- Fixed foot of a spray robot; the cables turn inside it.
- Datum: centre of the underside; y forward, z up, mm.
- Stand: M16 on a 300 square; Ø10 dowels at (−165, 90), (165, −90).
- Waist reducer: Ø160 output seated at z 216, eight M10 on Ø130 from below, Ø10 pin at (65, 0). Cable tube Ø46 on the axis. A Ø262 skirt turns above z 222. An O-ring 106 × 2 in the seat keeps the grease in; old grease leaves from (0, 48) by an M10 plug at (0, 136, 206).
- Connector plate 210 × 164, centre (0, −246, 97): M6 at (±96, ±73), (0, ±73).
- Battery cover 112 × 128, centre (−107, −180, 101): M5 on 97 × 113.
- Stop post, 32 hexagon, M14, standing at (0, −208, 187): 18 kN sideways, 39 higher. The striker that pushes it swings over the box at z 220, 198 to 230 from the axis.
- Switch bracket: M6 at (15, −172, 187), (55, −172, 187); gland for the switches' cables: M12 × 1.5 at (35, −170, 187). Cable clamp, from below: M6 at (30, −88, 198). Earth screw, from below: M6 at (0, −85, 198).
- Tilting: 6.2 kN m.
- Hosed daily. 300 a year.

This piece never moves, so weight is no penalty and stiffness counts. I cast it in ductile iron, in sand, round one core that forms both the cone and the box behind it.

The cone carries the tilting moment down from the reducer to a 360 mm square flange, with walls of about 8 mm. The deck is thicker: 18 mm of iron remains under each reducer screw. The box gives the connectors and battery their flat faces, and opens into the cone for the cables.

The post is the hard spot, with 18 × 0.039 = 0.7 kN m at its foot. It stands in a slot whose walls, 5 mm high, take the side push. Its thread is 28 mm deep, in a boss under the roof that runs into the back wall.

One dowel fits a hole and the other a slot, so their spacing cannot bind. An O-ring rebate of Ø320 seals the underside.

CAD program (CadQuery, mm):

```python
"""Base."""

import math
import cadquery as cq


def facing(way, x=0.0, y=0.0, z=0.0):
    """The plane through a point that looks along an axis; on upright planes v points up."""
    normal, across = {"+Y": ((0, 1, 0), (-1, 0, 0)), "-Y": ((0, -1, 0), (1, 0, 0)), "-X": ((-1, 0, 0), (0, -1, 0)),
                      "+Z": ((0, 0, 1), (1, 0, 0)), "-Z": ((0, 0, -1), (1, 0, 0))}[way]
    return cq.Plane((x, y, z), across, normal)


def top(z):
    return facing("+Z", z=z)


def under(z):
    return facing("-Z", z=z)


def polar(radius, angle):
    return radius * math.cos(math.radians(angle)), radius * math.sin(math.radians(angle))


def ring(pcd, count, start=0.0):
    return [polar(pcd / 2, start + k * 360 / count) for k in range(count)]


def corners(width, height, u=0.0, v=0.0):
    return [(u + a * width / 2, v + b * height / 2) for a, b in ((1, -1), (1, 1), (-1, 1), (-1, -1))]


def oblong(width, height, radius, u=0.0, v=0.0):
    """A rounded rectangle as an outline: the circles (u, v, r) that a band runs round, anticlockwise."""
    return [(*p, radius) for p in corners(width - 2 * radius, height - 2 * radius, u, v)]


def grown(outline, by):
    return [(u, v, r + by) for u, v, r in outline]


CENTRE = [(0, 0)]
PITCH = {3: 0.5, 4: 0.7, 5: 0.8, 6: 1.0, 8: 1.25, 10: 1.5, 12: 1.75, 14: 2.0, 16: 2.0}
CLEARANCE = {3: 3.4, 4: 4.5, 5: 5.5, 6: 6.6, 8: 9.0, 10: 11.0, 12: 13.5, 14: 15.5, 16: 18.0}
DRILL_POINT = 140

STOCK = 3  # on cast faces that are machined
DRAFT = 1.2
LEAD_IN = 0.8
SLIP = 0.04
CORD = 2.0
CORD_REBATE = 1.5
DECK_SEAL = 106
BASE_BOLTS = corners(300, 300)
BASE_DOWELS = [(-165, 90), (165, -90)]  # the base takes one in a hole and one in a slot
BASE_FLANGE, BASE_FLANGE_TOP, BOLT_SEAT = 360, 25, 23
BASE_PARTING = 14
CONE_FOOT, CONE_HEAD, DECK, DECK_UNDER, CONE_WALL = 162, 135, 220, 198, 8
BOX_WIDTH, BOX_TOP, BOX_BACK, BOX_MIDDLE = 214, 180, -246, 97
BOX_OPENING = (172, 128)
BOX_PAD = 187
BLOCK, BLOCK_TOP, BLOCK_AT = 46, 217, (65, -209)
POST_AT = (0, -208)
POST_D = 32
POST_SLOT = 5
POST_BOSS, POST_ROOT = 36, 28  # under the box's roof and run into its back wall, for the post's thread
CARRIER_SEAT = DECK - 4
FLOOR_SEAL = 320
FLOOR_REBATE = 2.4
CONNECTOR_FACE = facing("-Y", 0, BOX_BACK, BOX_MIDDLE)
CONNECTOR_PLATE_SPOTS = [*corners(192, 146), (0, 73), (0, -73)]
BOND_SPOT = (0, -85)  # under the deck
ANCHOR_SPOT = (30, -88)
GALLERY_AT, J1_OUTLET = 48, facing("+Y", 0, CONE_HEAD + 1, DECK - 14)  # old grease leaves under the J1 reducer
BATTERY_FACE = facing("-X", -107, -180, 101)
BATTERY_COVER, BATTERY_WINDOW = (112, 128, 4), (82, 98)
BATTERY_COVER_SPOTS = corners(97, 113)
SWITCH_FACE_Y, SWITCH_BRACKET = -150, (114, 34, 50, 4)  # width, foot, height, sheet
SWITCHES = (-2, 72)
SWITCH_MIDDLE = sum(SWITCHES) / 2
SWITCH_BRACKET_SPOTS = [(SWITCH_MIDDLE + u, -22) for u in (-20, 20)]
SWITCH_GLAND = [(SWITCH_MIDDLE, -20)]
SWITCH_SEAT = facing("+Z", 0, SWITCH_FACE_Y, BOX_PAD)

# A diamond dowel clocks the link on the J1 reducer's output.
J1_OUTPUT, J1_OUTPUT_SPOTS, J1_OUTPUT_SCREW = 160, ring(130, 8, 22.5), 10
J1_PIN, J1_PIN_SPOT = 10, (65, 0)


def tangents(outline):
    """For each circle of an outline: where the band comes onto it, the middle of its arc, and where it leaves."""
    normals = []
    for (u, v, r), (p, q, s) in zip(outline, outline[1:] + outline[:1]):
        normals.append(math.atan2(q - v, p - u) - math.acos((r - s) / math.hypot(p - u, q - v)))
    arcs = []
    for (u, v, r), a, b in zip(outline, normals[-1:] + normals, normals):
        arcs.append([(u + r * math.cos(t), v + r * math.sin(t)) for t in (a, a + (b - a) % math.tau / 2, b)])
    return arcs


def band(outline, plane, offset=0.0):
    """The closed wire of a band that runs round the circles."""
    arcs = tangents(outline)
    wire = cq.Workplane(plane).workplane(offset=offset).moveTo(*arcs[-1][2])
    for start, middle, end in arcs:
        wire = wire.lineTo(*start).threePointArc(middle, end)
    return wire.close()


def drafted(plane, outline, height, edge=0.0, angle=DRAFT):
    """A cast lump that narrows away from a plane, with its far edges rounded."""
    far = grown(outline, -abs(height) * math.tan(math.radians(angle)))
    lump = cq.Workplane(obj=cq.Solid.makeLoft([band(outline, plane).val(), band(far, plane, height).val()], True))
    if edge:
        lump = lump.edges().filter(lambda e: abs(plane.toLocalCoords(e.Center()).z - height) < 1e-3).fillet(edge)
    return lump


def turned(profile):
    """A profile of (diameter, z), revolved about the Z axis."""
    return cq.Workplane("XZ").polyline([(d / 2, z) for d, z in profile]).close().revolve(360, (0, 0, 0), (0, 1, 0))


def slab(plane, outline, start, end):
    return band(outline, plane, start).extrude(end - start)


def placed(tool, plane, spots):
    """Copies of a turned tool at spots on a plane."""
    return cq.Workplane().newObject([tool.val().moved(cq.Location(plane) * cq.Location((u, v, 0))) for u, v in spots])


def holes(plane, spots, d, depth, through=True, drill=None, drilled=None, sink=None, above=0.0):
    """Holes that enter at a plane. sink: counterbore (d, depth); above: metal that stands over the plane; drilled: how deep the drill goes."""
    over = above + 0.01
    drill, drilled = drill or d, drilled or depth
    if through:
        profile = [(0, -depth - 0.01), (d, -depth - 0.01)]
    else:
        point = drill / 2 / math.tan(math.radians(DRILL_POINT / 2))
        profile = [(0, -drilled - point), (drill, -drilled)]
        if drill != d:
            profile += [(drill, -depth), (d, -depth)]
    profile += [(d, -sink[1]), (sink[0], -sink[1]), (sink[0], over)] if sink else [(d, over)]
    return placed(turned([*profile, (0, over)]), plane, spots)


def tapped(plane, spots, size, depth, through=False, passage=0.0, **more):
    """passage: how far the drill goes on."""
    lead = PITCH[size]
    return holes(plane, spots, size, depth, through, round(size - lead + 0.001, 1), passage or depth + 3 * lead, **more)


def clear(plane, spots, size, depth, **more):
    return holes(plane, spots, CLEARANCE[size], depth, **more)


def reamed(plane, spot, d, depth, through=False):
    return holes(plane, [spot], d, depth, through, round(d - 0.2, 1), depth + 1.5)


def bore(plane, d, depth, above=0.0, fit=False, spots=CENTRE):
    """A round seat or face under a plane. fit: an H7 seat with a lead-in."""
    over = above + 0.01
    mouth = [(d, -LEAD_IN), (d + 2 * LEAD_IN, 0), (d + 2 * LEAD_IN, over)] if fit else [(d, over)]
    return placed(turned([(0, -depth), (d, -depth), *mouth, (0, over)]), plane, spots)


def pocket(plane, width, height, radius, depth, above=0.0):
    """A milled oblong about its plane's origin."""
    return slab(plane, oblong(width, height, radius), -depth, above + 0.01)


def faced(plane, width, height, above):
    """A face that is milled right across."""
    return slab(plane, oblong(width, height, 1), 0, above)


def base_outside():
    parting, roof = top(BASE_PARTING), top(BOX_TOP - 4)
    flange = oblong(BASE_FLANGE, BASE_FLANGE, 20)
    cone = (
        cq.Sketch()
        .polygon([(0, BASE_PARTING), (CONE_FOOT + 10, BASE_PARTING), (CONE_FOOT + 10, BASE_FLANGE_TOP - 1), (CONE_FOOT, BASE_FLANGE_TOP - 0.5),
                  (CONE_HEAD, DECK - 12), (CONE_HEAD - 0.5, DECK + STOCK), (0, DECK + STOCK), (0, BASE_PARTING)])
        .vertices(cq.selectors.NearestToPointSelector((CONE_FOOT, BASE_FLANGE_TOP - 0.5, 0)))
        .fillet(10)
    )
    length = 170
    part = (
        drafted(parting, flange, BASE_FLANGE_TOP - BASE_PARTING, edge=2, angle=2)
        .union(drafted(parting, flange, -BASE_PARTING - STOCK, edge=2, angle=2))
        .union(cq.Workplane("XZ").placeSketch(cone).revolve(360, (0, 0, 0), (0, 1, 0)))
        .union(drafted(parting, oblong(BOX_WIDTH, length, 8, 0, BOX_BACK - 6 + length / 2), BOX_TOP - BASE_PARTING, edge=3))
        .union(drafted(parting, oblong(30, BATTERY_COVER[0] + 6, 6, BATTERY_FACE.origin.x + 9, BATTERY_FACE.origin.y), 155))
        .union(drafted(roof, oblong(SWITCH_BRACKET[0] + 8, 80, 6, SWITCH_MIDDLE, -153), BOX_PAD + STOCK - BOX_TOP + 4, angle=5))
        .union(drafted(roof, oblong(POST_D + 38, 46, 8, 0, POST_AT[1] - 2), BOX_PAD + POST_SLOT - BOX_TOP + 4, angle=5))
    )
    for side in (-1, 1):
        part = part.union(drafted(roof, oblong(BLOCK, BLOCK, 6, side * BLOCK_AT[0], BLOCK_AT[1]), BLOCK_TOP - BOX_TOP + 4, edge=3, angle=3))
    return part


def base_rooms():
    foot, head = 2 * (CONE_FOOT - CONE_WALL), 2 * (CONE_HEAD - CONE_WALL)
    return (
        turned([(0, -8), (foot - 1, -8), (foot, BASE_FLANGE_TOP), (head + 4, DECK_UNDER - 8), (head - 12, DECK_UNDER - STOCK),
                (40, DECK_UNDER - STOCK), (38, DECK + 8), (0, DECK + 8)])
        .union(drafted(facing("-Y", 0, BOX_BACK + 20, BOX_MIDDLE), oblong(190, 146, 14), -143, edge=5, angle=0.5))
        .cut(drafted(top(BOX_PAD), [(*POST_AT, POST_BOSS / 2), (POST_AT[0], BOX_BACK, POST_BOSS / 2)], -POST_ROOT, edge=2, angle=3))
        .union(slab(CONNECTOR_FACE, oblong(*BOX_OPENING, 14), -21, 12))
    )


BASE_CUTS = [
    faced(under(0), BASE_FLANGE + 4, BASE_FLANGE + 4, STOCK + 0.5),
    pocket(facing("-Z", 0, BASE_FLANGE / 2 + 11), 70, 24, 10.5, BASE_FLANGE_TOP + 1),  # the gate's stub
    bore(under(0), FLOOR_SEAL, FLOOR_REBATE),
    clear(under(0), BASE_BOLTS, 16, BASE_FLANGE_TOP),
    reamed(facing("-Z", *BASE_DOWELS[0]), (0, 0), 10, BASE_FLANGE_TOP + 1, True),
    pocket(cq.Plane((*BASE_DOWELS[1], 0), (*BASE_DOWELS[1], 0), (0, 0, -1)), 13, 10 + SLIP, 4.8, BASE_FLANGE_TOP + 1),
    clear(under(DECK_UNDER - STOCK), J1_OUTPUT_SPOTS, J1_OUTPUT_SCREW, DECK - DECK_UNDER + 2 * STOCK, sink=(18, STOCK)),
    tapped(under(DECK_UNDER - STOCK), [(u, -v) for u, v in (BOND_SPOT, ANCHOR_SPOT)], 6, 13, sink=(18, STOCK)),
    bore(top(DECK), 2 * CONE_HEAD + 6, 0, STOCK + 0.5),
    bore(top(DECK), J1_OUTPUT, DECK - CARRIER_SEAT, fit=True),
    bore(top(CARRIER_SEAT), DECK_SEAL + 2 * CORD, CORD_REBATE),
    holes(top(CARRIER_SEAT - CORD_REBATE), [(0, GALLERY_AT)], 6, 8, through=False),
    reamed(top(CARRIER_SEAT), J1_PIN_SPOT, J1_PIN, J1_PIN + 1),
    bore(top(CARRIER_SEAT), 55, 6),
    bore(top(CARRIER_SEAT - 6), 46, 16, fit=True),
    bore(top(BOLT_SEAT), 36, 0, 3, spots=BASE_BOLTS),
    pocket(facing("+Z", SWITCH_MIDDLE, SWITCH_FACE_Y - 15, BOX_PAD), SWITCH_BRACKET[0] + 16, 42, 10.5, 0, STOCK + 0.5),
    pocket(facing("+Z", *POST_AT, BOX_PAD), POST_D + 0.2, 64, 7.5, 0, POST_SLOT + 0.5),
    tapped(top(BOX_PAD), [POST_AT], 14, POST_ROOT, True),
    tapped(SWITCH_SEAT, SWITCH_BRACKET_SPOTS, 6, 19, True),
    tapped(SWITCH_SEAT, SWITCH_GLAND, 12, 19, True),
    faced(CONNECTOR_FACE, BOX_WIDTH + 4, BOX_TOP, 6.5),
    tapped(CONNECTOR_FACE, CONNECTOR_PLATE_SPOTS, 6, 12),
    pocket(BATTERY_FACE, BATTERY_COVER[0] + 12, BATTERY_COVER[1] + 12, 10.5, 0, 14),
    pocket(BATTERY_FACE, *BATTERY_WINDOW, 10.5, 15),
    tapped(BATTERY_FACE, BATTERY_COVER_SPOTS, 5, 8.5),
]
BASE_HOLES = [tapped(J1_OUTLET, CENTRE, 10, 12, above=0.5, passage=J1_OUTLET.origin.y - GALLERY_AT + 1)]
outside = base_outside()
rooms = base_rooms()
cuts = cq.Workplane().newObject([solid for cut in BASE_CUTS + BASE_HOLES for solid in cut.vals()])

result = outside.cut(rooms).cut(cuts)
```
